Design the lid for the side chambers of a submersible camera head. There are two chambers per head, so 400 lids a year.

Take the tilt axis as the origin, x forward.
- The chamber's opening runs from x = −52 to 24 mm and is 48 mm high, centred on the axis.
- An O-ring lies in the head's own groove round it, its centre line 79.8 × 51.8 mm.
- The head's flat side runs from x = −61 to 33 mm and is 66 mm high, with 14 mm corner radii at the front. The lid should follow it. Behind x = −61 mm the head's base runs on, flush with this side, to x = −75 mm. The rim outside the groove may be tapped.
- Moving parts inside come within 0.5 mm of the lid.
- Outside there is 1 bar of water; inside, up to 0.2 bar of gas when dry.
- The head scrapes along pipe walls and is handled with gloves.

The water presses the lid on and the gas pushes it off with only about 80 N, so stiffness matters more than strength. A 3 mm plate of 6061-T6 over the 80 × 52 mm ring bows about 0.03 mm at 1 bar and sees some 15 MPa. The parts inside keep their gap.

It is milled from plate and drilled, then turned over and faced. The outline is that of the head's side, so no edge overhangs it. The outer edge has a 1 mm chamfer for hands and scrapes. The lid still stands 3 mm proud of the base behind it, with 2 mm of that step left square, and the screws' button heads stand 1.4 mm proud of the lid. Both can catch on a pipe joint, and the head does scrape along the walls, so the part as drawn misses that need. The base must be 3 mm wider on each side, level with the lid's outer face and as square at its corners, with a 0.3 mm gap to the lid and a 3 mm chamfer round its own rear edge. The screws must be countersunk ones, M2.5 × 8. Their 5.6 mm countersinks come within 0.7 mm of the lid's edge, so its chamfer must shrink to 0.5 mm. Until then the head must be held clear of the wall at joints.

The groove is in the head, which leaves the lid's inner face plain and flat. Eight M2.5 screws clamp it: three along each long side, 29.5 mm from the axis, and one at each end. All lie outside the O-ring, so their holes need no seal.

The part in build123d (millimetres):

```python
"""The lid, laid flat: x runs forward from the tilt axis, y along the head's height and z outward from the lid's inner face."""

import math
from dataclasses import dataclass
from build123d import *

LEAD_IN = 0.5  # chamfer of bores and shaft ends
RING_LEAD = 0.8  # at 30 degrees, where an O-ring enters a bore
CLEAR = {1.6: 1.8, 2: 2.2, 2.5: 2.7, 3: 3.4, 4: 4.5, 5: 5.5, 6: 6.6, 8: 9}  # ISO 273
CAP_HEAD = {1.6: 3, 2: 3.8, 2.5: 4.5, 3: 5.5, 4: 7, 5: 8.5, 8: 13}  # ISO 4762
SUNK_HEAD = 2.24  # ISO 10642, times the thread
FORK_X = -61
HEAD_NOSE = 33
HEAD_H = 66
NOSE_R = 14
CHEEK_COVER_T = 3
CHEEK_SCREWS_X = (-56, -20, 16)
CHEEK_SCREW_Z = 29.5
CHEEK_END_SCREWS = (-57.5, 29.5)
UP = (0, 0, 1)
DOWN = (0, 0, -1)


@dataclass(frozen=True)
class Hole:
    """A drilled, tapped, reamed, bored or flat plunged hole from at along way; head and sink give a counterbore, head alone a countersink; ring: an O-ring enters it."""

    kind: str
    at: tuple
    way: tuple
    d: float
    depth: float
    through: bool = False
    pitch: float = 0
    head: float = 0
    sink: float = 0
    ring: bool = False

    @property
    def lead(self):
        """Chamfer of the mouth."""
        return RING_LEAD if self.ring else {"bore": LEAD_IN, "ream": 0.3 * (self.d > 2)}.get(self.kind, 0)

    @property
    def pilot(self):
        """Diameter and depth of the drill."""
        if self.kind == "tap":
            return round(self.d - self.pitch + 0.01, 1), self.depth + 1.6 * self.pitch
        return (round(self.d - 0.2, 1) if self.d < 13 else round(self.d) - 0.5, self.depth + 1) if self.kind == "ream" else (self.d, self.depth)


def cleared(size, depth, way, points, sink=0, countersunk=False):
    head = round(SUNK_HEAD * size, 2) if countersunk else math.ceil(2 * CAP_HEAD[size] + 0.8) / 2 if sink else 0
    return [Hole("drill", p, way, CLEAR[size], depth, True, head=head, sink=sink) for p in points]


CHEEK_POINTS = [*((x, s * CHEEK_SCREW_Z) for s in (-1, 1) for x in CHEEK_SCREWS_X), *((x, 0) for x in CHEEK_END_SCREWS)]
CHEEK_COVER_HOLES = cleared(2.5, CHEEK_COVER_T, DOWN, [(x, y, CHEEK_COVER_T) for x, y in CHEEK_POINTS])


def outline(*points):
    """A face through (u, v) or (u, v, size): a positive size rounds that corner, a negative one chamfers it."""
    spots, runs = [Vector(*p[:2]) for p in points], []
    for k, point in enumerate(points):
        here, size = spots[k], point[2] if len(point) > 2 else 0
        back, on = (spots[k - 1] - here).normalized(), (spots[(k + 1) % len(spots)] - here).normalized()
        half = math.radians(back.get_angle(on)) / 2
        reach = size / math.tan(half) if size > 0 else -size
        crown = [here + (back + on).normalized() * (size / math.sin(half) - size)] if size > 0 else []
        runs.append([here + back * reach, *crown, here + on * reach])
    edges = []
    for run, following in zip(runs, runs[1:] + runs[:1]):
        if len(run) == 3:
            edges.append(Edge.make_three_point_arc(*run))
        edges += [Edge.make_line(a, b) for a, b in ([] if len(run) == 3 else [run]) + [(run[-1], following[0])] if (a - b).length > 1e-6]
    face = Face(Wire(edges))
    return face if face.normal_at().Z > 0 else -face


def section(*points):
    """The half section (radius, z) of a turned piece."""
    return Plane.XZ * outline(*points)


def hole_section(h):
    r, (drill, deep) = h.d / 2, h.pilot
    if h.head and h.kind == "tap":
        mouth = [(h.head / 2 + 0.3, 0), (h.head / 2, 0.3), (h.head / 2, h.sink), (r, h.sink)]
    elif h.head:
        mouth = [(h.head / 2, 0), (h.head / 2, h.sink), (r, h.sink)] if h.sink else [(h.head / 2, 0), (r, h.head / 2 - r)]
    else:
        mouth = [(r + h.lead, 0), (r, h.lead * (math.sqrt(3) if h.ring else 1))] if h.lead else [(r, 0)]
    if h.through or h.kind in ("bore", "plunge"):
        return [(0, 0), *mouth, (r, h.depth + h.through), (0, h.depth + h.through)]
    step = [(r, h.depth), (drill / 2, h.depth)] if drill < h.d else []
    return [(0, 0), *mouth, *step, (drill / 2, deep), (0, deep + drill / 2 * math.tan(math.radians(20)))]


def hole_solid(h):
    return Solid.revolve(section(*hole_section(h)), 360, Axis.Z).moved(Location(Plane(h.at, z_dir=h.way)))


def cut(holes):
    for kind in ("bore", "plunge", "drill", "ream", "tap"):
        if some := [hole_solid(h) for h in holes if h.kind == kind]:
            add(some, mode=Mode.SUBTRACT)


def cheek_outline():
    return outline((FORK_X, -HEAD_H / 2), (HEAD_NOSE, -HEAD_H / 2, NOSE_R), (HEAD_NOSE, HEAD_H / 2, NOSE_R), (FORK_X, HEAD_H / 2))


with BuildPart() as cover:
    extrude(cheek_outline(), CHEEK_COVER_T, dir=UP)
    chamfer(cover.edges().group_by(Axis.Z)[-1], 1)
    cut(CHEEK_COVER_HOLES)

result = cover.part
```
